Wanted: the hand nut that holds a propane supply line on a griddle's inlet.

Datum: the inlet's end face, z away from the griddle, in mm.

- Inlet: male thread M14 x 1 from z = 0 back to z = -14.6. The griddle's side wall stands at z = -13.
- Supply socket: seats on z = 0; 12.7 across up to a shoulder at z = 21, then a tail 11 across up to z = 34, where an 8 mm tube leaves it.
- The nut pulls the socket home, yet lets it swivel when pushed. It stays captive on the line.
- Tightened with bare, perhaps greasy fingers, no tool.
- An O-ring inside the socket does the sealing.
- The line carries 1.04 kg, 142 mm out from z = 0.
- Outdoors; 150,000 griddles a year, one nut each.

Fingers need length and grip more than diameter, so the nut is a slim sleeve 16.5 across and 33.5 long. It is turned from brass C360, which cuts fast and doesn't rust on the thread.

The thread starts at z = -8.5, leaving 4.5 mm to the griddle's wall. With the socket seated, 8.5 mm of M14 x 1 is engaged, or 8.5 turns. The tapped length is 11 mm. Over the thread the wall is 1.25 mm.

Behind it a 13 mm bore clears the socket. A 4 mm end wall with an 11.2 mm hole passes the tail and pulls on the shoulder, on a ring 0.75 mm wide. That ring is smooth, so the socket can slip round under a push.

A groove 1 mm wide at z = 7.5 marks where the knurl begins. Greasy fingers would slip on a smooth nut, so a straight knurl of 1 mm pitch, 0.4 mm deep, runs from z = 8.5 to the chamfer at z = 24.5. Its ridges lie square to the fingers' push. The groove is 0.5 mm deep, so that the knurl runs out into it; the wall left there is 1.25 mm, as over the thread. The nut has to go over the tail before the tube is joined. Whether repeated swivelling loosens it must be tested.

The part in FreeCAD (millimetres):

```python
"""Union nut."""

import FreeCAD as App
import Part
from FreeCAD import Vector

INLET_THREAD = 14
INLET_PITCH = 1
NUT_D, NUT_FROM, NUT_TO, NUT_THREAD_L = 16.5, -8.5, 25, 11
RING_D, RING_AT, RING_W = 15.5, 7.5, 1  # the groove round the union nut, where its knurl begins
KNURL_COUNT, KNURL_DEPTH = 52, 0.4  # straight, 1 mm pitch
SOCKET_SHOULDER = 21
TAIL_HOLE = 11.2


def turned(*points):
    """Body of revolution about z from its (radius, z) corners."""
    corners = [Vector(r, 0, z) for r, z in points]
    profile = Part.Face(Part.makePolygon(corners + corners[:1]))
    return profile.revolve(Vector(0, 0, 0), Vector(0, 0, 1), 360)


NUT_OUTSIDE = [(NUT_D / 2 - 0.3, NUT_FROM), (NUT_D / 2, NUT_FROM + 0.3), (NUT_D / 2, NUT_TO - 0.5), (NUT_D / 2 - 0.5, NUT_TO)]


def groove(d, z, width):
    """The ring to cut away for a groove down to d in a round piece."""
    return turned((d / 2, z), (d, z), (d, z + width), (d / 2, z + width))


def knurl(d, start, end, count, depth):
    """The V grooves to cut away for a straight knurl on a round piece."""
    r = d / 2
    corners = [
        Vector(r + depth, 0, start),
        Vector(r, depth, start),
        Vector(r - depth, 0, start),
        Vector(r, -depth, start),
    ]
    vee = Part.Face(Part.makePolygon(corners + corners[:1])).extrude(Vector(0, 0, end - start))
    return [vee.rotated(Vector(0, 0, 0), Vector(0, 0, 1), (i + 0.5) * 360 / count) for i in range(count)]


major, minor, run = INLET_THREAD / 2, (INLET_THREAD - INLET_PITCH) / 2, NUT_FROM + NUT_THREAD_L
nut = turned(
    *NUT_OUTSIDE,
    (TAIL_HOLE / 2, NUT_TO),
    (TAIL_HOLE / 2, SOCKET_SHOULDER),
    (minor, SOCKET_SHOULDER),
    (minor, run),
    (major, run),
    (major, NUT_FROM),
).cut(groove(RING_D, RING_AT, RING_W))
nut = nut.cut(knurl(NUT_D, RING_AT + RING_W / 2, NUT_TO, KNURL_COUNT, KNURL_DEPTH))  # from within the groove out through the chamfer

result = nut.removeSplitter()
Part.show(result)
```
